This cheek is the driven side of a fork in which a robot's ankle or shoulder turns. Datum: the joint's axis on the underside of the servo's horn. The horn has a 7.2 mm hub reaching 2.2 mm inward, and an arm 1.5 mm thick with 2.2 mm holes at 7 and 13 mm from the axis. The servo's collar, 11.6 mm in diameter, ends 2.7 mm inward of the datum. So does a 5.6 mm round gear cover, centred 6.6 mm off the axis, which swings with the servo; its centre stays at least 72° off the line from the axis to the middle of the seat. The limb's nearest parts swing past 5.1 mm inward. At 19 mm from the axis the cheek meets a seat with a slot 17.4 x 4.2 mm, at least 2.2 mm deep. Lugs there bear on the cheek's outer face, with screws 16.5 mm from the axis and 14 mm apart. It passes 0.15 N m at servo stall and 2.4 N of body weight. Four per robot, 200 a year, indoors.

With only 2.7 mm between horn and collar, the cheek cannot be one thickness. It is 4 mm thick at the lugs, where the M2 screws need thread, and 2.4 mm round the axis, which leaves 0.3 mm to the collar. The step reaches 10.2 mm from the axis and so clears the gear cover, whose far edge swings at 9.4 mm.

The horn's screws need more than 2.4 mm of thread. A rib 5 mm wide brings the depth there to 4.6 mm, still 0.5 mm short of the swinging limb. The rib stands inside the gear cover's circle, but at the end of its swing, 72° off, the cover is still 2.4 mm away from it. The inner screw passes 0.2 mm from the collar, too close for a wall, so the rib is slit on that side.

A 7.4 mm bore centres the hub. The outer screw then sees up to 0.15 / 0.013 = 11.5 N at stall. A tongue 17 mm wide locates the cheek in its seat.

PLA, filament printed with the horn side down: the step faces up and needs no support.

CAD program (FreeCAD, mm):

```python
"""Horn cheek. The horn lies on z = 0, its hub goes through, and the pilots lie under its own holes. The inside is stepped back for the servo's collar."""

import math

import FreeCAD as App
import Part
from FreeCAD import Vector

PLAY = 0.2  # round a tongue in its slot
GIVE = 0.3  # left free in a stack of printed pieces
LEAD_IN = 0.5
EDGE = 0.4  # broken edges
PILOT = 1.6
COLLAR_D = 11.6
HUB_D = 7.2
HORN_FIRST, HORN_PITCH = 5, 2  # the single horn's row of six holes
HORN_ROW = [(HORN_FIRST + k * HORN_PITCH, 0) for k in range(6)]
HORN_SCREWS = [HORN_ROW[1], HORN_ROW[4]]
UNDER_HORN = 2.4  # wall of a cheek between the servo's collar and the horn
CHEEK_T = 4
CHEEK_W, CHEEK_NOSE, CHEEK_REACH = 20, 5, 19
COLLAR_ROOM, HORN_RIB = 10.2, (15.4, 5, 4.6)  # step inside the horn cheek; outer end, width and depth of the rib for the horn's screws
RIB_SLIT = 1.2  # opens the rib's inner pilot toward the servo's collar, where there is no room for a wall
CHEEK_LOBE, CHEEK_TONGUE = 2.4, (2, 17)
LUG_PITCH = 14
LUG_RISE = 2.5
CHEEK_SCREWS = [(CHEEK_REACH - LUG_RISE, side * LUG_PITCH / 2) for side in (1, -1)]


def block(xs, ys, zs):
    """A box between two x, two y and two z."""
    sizes = [abs(b - a) for a, b in (xs, ys, zs)]
    return Part.makeBox(*sizes, Vector(min(xs), min(ys), min(zs)))


def both(half):
    return (-half, half)


def tongue(x, width, length):
    """Points of a tongue with lead-ins, pointing to +x."""
    half = width / 2
    return [
        Vector(x, -half, 0),
        Vector(x + length - LEAD_IN, -half, 0),
        Vector(x + length, LEAD_IN - half, 0),
        Vector(x + length, half - LEAD_IN, 0),
        Vector(x + length - LEAD_IN, half, 0),
        Vector(x, half, 0),
    ]


def holes(points, d, depth=100):
    """Cylinders for holes along z, to that depth on either side of z = 0."""
    return [Part.makeCylinder(d / 2, 2 * depth, Vector(x, y, -depth)) for x, y in points]


def rim(part):
    """Outer edges of the top face."""
    return [e for e in part.Edges if e.BoundBox.ZMin > -0.01]


def cheek_face():
    half = CHEEK_W / 2
    centre = half - CHEEK_NOSE
    lobe_x = CHEEK_REACH - CHEEK_LOBE - PLAY
    lobe_top = half - EDGE + CHEEK_LOBE
    reach = math.sqrt(CHEEK_LOBE**2 - EDGE**2)  # half of a lobe's width at the cheek's side

    nose_low, nose_high = Vector(centre, -half, 0), Vector(centre, half, 0)
    low_in, low_out = Vector(lobe_x - reach, -half, 0), Vector(lobe_x + reach, -half, 0)
    high_in, high_out = Vector(lobe_x - reach, half, 0), Vector(lobe_x + reach, half, 0)
    front = [
        low_out,
        Vector(CHEEK_REACH, -half, 0),
        *tongue(CHEEK_REACH, CHEEK_TONGUE[1], CHEEK_TONGUE[0]),
        Vector(CHEEK_REACH, half, 0),
        high_out,
    ]
    edges = [
        Part.LineSegment(nose_low, low_in).toShape(),
        Part.Arc(low_in, Vector(lobe_x, -lobe_top, 0), low_out).toShape(),
        *Part.makePolygon(front).Edges,
        Part.Arc(high_out, Vector(lobe_x, lobe_top, 0), high_in).toShape(),
        Part.LineSegment(high_in, nose_high).toShape(),
        Part.Arc(nose_high, Vector(-CHEEK_NOSE, 0, 0), nose_low).toShape(),
    ]
    return Part.Face(Part.Wire(edges))


end, width, depth = HORN_RIB
cheek = cheek_face().extrude(Vector(0, 0, -CHEEK_T))
cheek = cheek.makeChamfer(EDGE, rim(cheek))
cheek = cheek.cut(block((-CHEEK_NOSE, COLLAR_ROOM), both(CHEEK_W / 2), (-CHEEK_T, -UNDER_HORN)))

rib = block((0, end), both(width / 2), (-depth, -UNDER_HORN))
rib = rib.cut(Part.makeCylinder(COLLAR_D / 2 + GIVE, depth + 2, Vector(0, 0, -depth - 1)))
rib = rib.cut(block(both(HORN_SCREWS[0][0]), both(RIB_SLIT / 2), (-depth - 1, 1)))
cheek = cheek.fuse(rib).removeSplitter()

bore = HUB_D + PLAY
for hole in holes([(0, 0)], bore):
    cheek = cheek.cut(hole)
# Lead-in of the bore
cheek = cheek.cut(Part.makeCone(bore / 2 + LEAD_IN, bore / 2, LEAD_IN, Vector(0, 0, -UNDER_HORN)))
for hole in holes(HORN_SCREWS + CHEEK_SCREWS, PILOT):
    cheek = cheek.cut(hole)

result = cheek.removeSplitter()
Part.show(result)
```
